- Closes the end of a gantry's runway beam and holds the buffer that catches a runaway bridge.
- Quantity: 160 a year.
- Datum: middle of the beam's top edge, on its end face.
- Beam: steel square tube, 200 x 200 mm outside, 8 mm wall, 12 mm corner radius. Its end must be closed against dust.
- Buffer: 60 mm diameter, 45 mm high, M10 stud 15 mm long. Its axis is 55 mm above the top edge and 10 mm to one side.
- Load: the buffer's full 250 J, taken within half its height. With force rising evenly that is 2 x 250 / 0.0225 = 22 kN; design for 23 kN along the beam.
- The part must not yield, since the machine goes back to work after a blow.

One flat plate can do both jobs: a 200 mm square with 12 mm corners that covers the tube's end and is welded all round, and a lug above it for the buffer. Laser cutting gives the outline at no extra cost, so no bracket has to be added.

The lug is a cantilever, loaded 55 mm above the tube. It is 84 mm wide at its root and 20 mm thick, so the stress there is 23,000 x 55 / (84 x 20² / 6) = 226 MPa. S235 would be at its yield point; S355 keeps about a third in hand.

Upward the lug narrows with the bending moment, yet it is still 63 mm wide at the axis of the 60 mm buffer. Radii of 10 mm at the root avoid a notch where the stress is highest. The M10 thread goes through the full 20 mm and takes the whole stud.

The part in OpenSCAD (millimetres):

```openscad
// X stop. It closes the runway's end, welded all round; a full blow of 23 kN bends its lug with 225 MPa.

$fn = 96;
eps = 0.01;

TUBE = 200;
CORNER = 12;
SIZE_30_TOTAL = 45;  // profile rail 30, square block
RAIL_PAD_T = 10;
X_BUFFER_STUD = 10;
X_BUFFER_Z = RAIL_PAD_T + SIZE_30_TOTAL;
X_STOP_T = 20;
X_STOP_OFF = 10;
X_STOP_LUG = [[42, 0], [30, 64], [16, 80]];  // the lug's half width at each height

module plate() {
    translate([0, -TUBE / 2])
        offset(r = CORNER)
            square(TUBE - 2 * CORNER, center = true);
}

// The upper corners are round, the foot stays sharp and reaches into the plate.
module lug(r) {
    foot = X_STOP_LUG[0][0];
    last = len(X_STOP_LUG) - 1;
    translate([X_STOP_OFF, 0])
        hull() {
            offset(r = r) offset(delta = -r)
                polygon(concat(
                    X_STOP_LUG,
                    [for (i = [last:-1:0]) [-X_STOP_LUG[i][0], X_STOP_LUG[i][1]]]
                ));
            translate([-foot, -1])
                square([2 * foot, 1]);
        }
}

module profile() {
    r = X_STOP_T / 2;
    // fillets between the lug and the plate
    offset(r = -r) offset(delta = r)
        union() {
            plate();
            lug(r);
        }
}

difference() {
    linear_extrude(height = X_STOP_T)
        profile();
    translate([X_STOP_OFF, X_BUFFER_Z, -eps])
        cylinder(d = X_BUFFER_STUD, h = X_STOP_T + 2 * eps);
}
```
